A crawler's bottom roller is built from two equal halves that meet at the track's middle. Design the half. Distances are along the axle from that joint.

- A centring ring, 72.06 outside, 66 inside and 7.8 long, sits across the joint.
- A bearing carrier of 75.09 mm goes in from the outer end and fills 9 to 55. It has an O-ring that stands about 76 mm across before it is squeezed. A flat wire ring, 2.5 thick in an 81 mm groove, holds the carrier.
- A fixed disc of 94 mm reaches in as far as 63.
- The chain's rails lie between 27 and 62, 65 mm below the axle. The links' pin bosses stand out to 68, 19 mm below the rail's surface.

The half must keep the chain from wandering sideways. Worst load is 25 kN, on gritty steel rails. We use 2,880 a year.

At 2,880 a year a forging die pays, and since both halves are equal, one die is enough. C45 forges well, can be welded with preheat, and its tread can be induction hardened against the grit.

The tread has its full radius of 65 mm from 28 to 62, so it covers all but a millimetre of the rail. Outside it a flange rises to 77 mm and guides the links. It is 12 mm high above a boss that lies 19 mm down, so rail and tread may wear 7 mm before they touch.

Between the treads the waist narrows to 100 mm, with a 5 mm chamfer at the joint for the weld. A 72 mm seat, 4 deep, takes the centring ring.

The bore is 75 mm, a press fit for the carrier. Its mouth is opened to 78, so the O-ring passes the ring groove untouched, and a 30° cone then squeezes it. A 100 mm recess clears the fixed disc by 3 mm all round.

The model, in CadQuery:

```python
"""Roller half."""

import math
import cadquery as cq

TREAD_R, FLANGE_R, WAIST_R, ROLLER_HALF = 65, 77, 50, 76
TREAD_FROM, TREAD_TO, HUB_FACE, RECESS_D, WAIST_BORE = 26, 64, 60, 100, 66
WAIST_RING_D, WAIST_RING_SEAT = 72, 4  # the ring that both halves are pressed onto, which centres them for welding
SLEEVE_D = 75
SLEEVE_FROM = 9
RING_AT = 55
RING_GROOVE_W = 2.65
RING_GROOVE_D = 81
MOUTH_D, MOUTH_ANGLE = 78, 30  # the O-ring passes the ring's groove freely, and a cone then leads it in
SLEEVE_SEAT_TO = RING_AT - (MOUTH_D - SLEEVE_D) / 2 / math.tan(math.radians(MOUTH_ANGLE))


def outline(points):
    """A closed outline. A third number rounds that corner, or chamfers it if it is negative."""
    corners = [p[:2] for p in points]
    sketch = cq.Sketch().polygon(corners + corners[:1])
    for u, v, size in (p for p in points if len(p) == 3):
        corner = sketch.reset().vertices(cq.selectors.NearestToPointSelector((u, v, 0)))
        sketch = corner.fillet(size) if size > 0 else corner.chamfer(-size)
    return sketch.reset()


SLEEVE_SEAT = [(MOUTH_D / 2, RING_AT), (SLEEVE_D / 2, SLEEVE_SEAT_TO), (SLEEVE_D / 2, SLEEVE_FROM), (WAIST_BORE / 2, SLEEVE_FROM)]


def roller_half_section():
    return outline([(WAIST_BORE / 2, WAIST_RING_SEAT), (WAIST_RING_D / 2, WAIST_RING_SEAT), (WAIST_RING_D / 2, 0, -0.5), (WAIST_R, 0, -5), (WAIST_R, TREAD_FROM - 6, 4), (TREAD_R, TREAD_FROM, 3),
                    (TREAD_R, TREAD_TO, 2), (FLANGE_R, TREAD_TO + 3, 3), (FLANGE_R, ROLLER_HALF, 3), (RECESS_D / 2, ROLLER_HALF, -1), (RECESS_D / 2, HUB_FACE, 1), (MOUTH_D / 2, HUB_FACE, -0.5), *SLEEVE_SEAT])


half = cq.Workplane("XZ").placeSketch(roller_half_section()).revolve(360, (0, 0, 0), (0, 1, 0))
ring_groove = cq.Workplane("XY").workplane(offset=RING_AT).circle(RING_GROOVE_D / 2).extrude(RING_GROOVE_W)

result = half.cut(ring_groove)
```
